- 3,000 a year, two for each robot.
- Carries the pivot of a suspension arm and the upper end of its shock absorber, and sets the direction of a drive wheel within 0.1 degree.
- Datum: top of a 3 mm steel chassis plate, below the pivot.
- Pivot bolt: 21 mm up, horizontal, 12 mm shoulder and M10 thread, entering from the arm's side.
- Shock absorber's M8 bolt: 106 mm up, parallel to it. It runs on through a steel side wall.
- Room: 22.1 mm between that wall and the arm's bush; 60 mm along the plate.
- Load: 420 N upward, 12 mm outside the bush face, with 9 N m of tipping in the same sense, as the wheel stands farther out; 194 N fore and aft at the wheel, 56 mm outside that face, at peak motor torque.
- Indoors, with splashes from mopped floors.

The load acts beside the block and tries to tip it: 420 N x 22.5 mm + 9 N m = 18.5 N m about its middle. The foot is only 20 mm thick, so the block runs up to the shock absorber's bolt, which ties its head to the wall. There the tipping takes just 18.5 / 0.106 = 175 N.

That makes a plain bar, 20 x 50 x 116 mm. Bright S235 flat is sawn to length, so only the holes and the foot need milling; zinc keeps rust off.

The bolt's shoulder sits 10 mm deep in a 12 mm H8 bore, so the shoulder takes the bending and not the thread. Two M6 threads hold the foot. Two 5 mm dowel holes 40 mm apart aim it: 0.05 mm of play over that length is 0.07 degrees.

The part in OpenSCAD (millimetres):

```openscad
// Pivot block.

$fn = 96;

SIDES = [1, -1];  // both ways along y, fore and aft of the pivot
CASTOR_H = 96;
THICK = 3;
PLATE_TOP = CASTOR_H + THICK;
PIVOT_Y = 120;
PIVOT_Z = 120;
PIVOT_D = 12;
PIVOT_SEAT = 10;
BLOCK = [20, 50];
BLOCK_H = 116;
BLOCK_PITCH = 22;
DOWEL_D = 5;
DOWEL_DEEP = 8;
DOWEL_PITCH = 40;
STAY_WASHER = [16, 8.4, 1.6];  // ISO 7089, between the block's head and the side wall
SHOCK_TOP = [0, PIVOT_Y, 205];
M6_TAPPED = 12;  // blind threads; the drill goes further
DRILLED_ON = 5;

pivot = PIVOT_Z - PLATE_TOP;

// A round hole along x that reaches depth to either side of the point.
module hole_x(point, d, depth) {
    translate(point)
        rotate([0, 90, 0])
            cylinder(d = d, h = 2 * depth, center = true);
}

// A blind tapped hole that runs up from the origin.
module tapped(d, pitch, deep) {
    core = d - pitch;
    rotate_extrude()
        polygon([
            [0, -1], [d / 2, -1], [d / 2, deep], [core / 2, deep],
            [core / 2, deep + DRILLED_ON - core * 0.3], [0, deep + DRILLED_ON]
        ]);
}

module dowel_hole() {
    rotate_extrude()
        polygon([
            [0, -1], [DOWEL_D / 2, -1],
            [DOWEL_D / 2, DOWEL_DEEP + 1], [0, DOWEL_DEEP + 2]
        ]);
}

difference() {
    translate([-BLOCK[0] / 2, -BLOCK[1] / 2, 0])
        cube([BLOCK[0], BLOCK[1], BLOCK_H]);

    hole_x([0, 0, pivot], 10, BLOCK[0]);
    hole_x([0, 0, SHOCK_TOP[2] - PLATE_TOP], STAY_WASHER[1], BLOCK[0]);
    hole_x([BLOCK[0] / 2, 0, pivot], PIVOT_D, PIVOT_SEAT);  // H8 seat: the shoulder takes the bending

    for (s = SIDES) {
        translate([0, s * BLOCK_PITCH / 2, 0])
            tapped(6, 1, M6_TAPPED);
        translate([0, s * DOWEL_PITCH / 2, 0])
            dowel_hole();  // H7
    }
}
```
